Design the joint that closes a light wire frame into a loop. Two ends of hard 1.0 mm round stainless wire face each other, 0.4 mm apart, in the middle of a straight run nearly 75 mm long. The ends can be sprung apart for fitting, but the run must be straight again afterwards.

A pinch on the frame puts an estimated 1 N and 25 N mm on the joint. The frame lives in an oven that cycles up to 370 °C and carries jacketed glass tube that a burr could scratch. Yearly need: 20,000.

A plain tube over both ends, squeezed on to each, needs no heat, so the wire keeps its hardness. Stock 304 tube, 1.5 mm outside with a 0.2 mm wall, gives a 1.1 mm bore that slides over the wire.

The length keeps the run straight. At 60 mm each end sits 29.8 mm deep, so 0.1 mm of clearance allows only 0.2° of tilt before crimping. At the gap the tube carries the bending alone: 25 N mm / 0.236 mm³ = 106 MPa.

Two pinches, 35 mm apart, fall one on each wire end. Each has a 1 mm land, squeezed to an oval of 1.2 × 1.7 mm, with its bore closed 0.02 mm under the wire's diameter. Their grip is to be proved by a pull test. The tube is sawn, deburred and electropolished, which rounds the cut mouths.

CAD program (CadQuery, mm):

```python
"""Sleeve. Along x, with the joint at the origin; the jaws close along y."""

import cadquery as cq

WIRE = 1.0
SLEEVE_D, SLEEVE_WALL, SLEEVE_LENGTH = 1.5, 0.2, 60
SLEEVE_BORE = SLEEVE_D - 2 * SLEEVE_WALL
CRIMP_SPACING = 35
CRIMP_LAND, CRIMP_RAMP = 1.0, 0.1
CRIMP_WIDE, CRIMP_HIGH = 1.2, 1.7       # the oval that the jaws leave
BITE = 0.02                 # of the crimp on the wire's diameter
crimped = True

tube, pinched = (SLEEVE_D, SLEEVE_D, SLEEVE_BORE), (CRIMP_HIGH, CRIMP_WIDE, WIRE - BITE)
land, foot = CRIMP_LAND / 2, CRIMP_LAND / 2 + CRIMP_RAMP
sections = {-foot: tube, -land: pinched, land: pinched, foot: tube}

ovals, bores = [], []
for x, (high, wide, bore) in sections.items():
    section = cq.Workplane("ZY", origin=(x, 0, 0))
    ovals.append(section.ellipse(high / 2, wide / 2).val())
    bores.append(section.circle(bore / 2).val())
crimp = cq.Workplane(obj=cq.Solid.makeLoft(ovals, True)).cut(
    cq.Workplane(obj=cq.Solid.makeLoft(bores, True))
)

sleeve = (
    cq.Workplane("ZY", origin=(SLEEVE_LENGTH / 2, 0, 0))
    .circle(SLEEVE_D / 2)
    .circle(SLEEVE_BORE / 2)
    .extrude(SLEEVE_LENGTH)
)
if crimped:
    for x in (-CRIMP_SPACING / 2, CRIMP_SPACING / 2):
        gap = cq.Workplane("XY").box(2 * foot, CRIMP_HIGH, CRIMP_HIGH)
        sleeve = sleeve.cut(gap.translate((x, 0, 0))).union(crimp.translate((x, 0, 0)))

result = sleeve
```
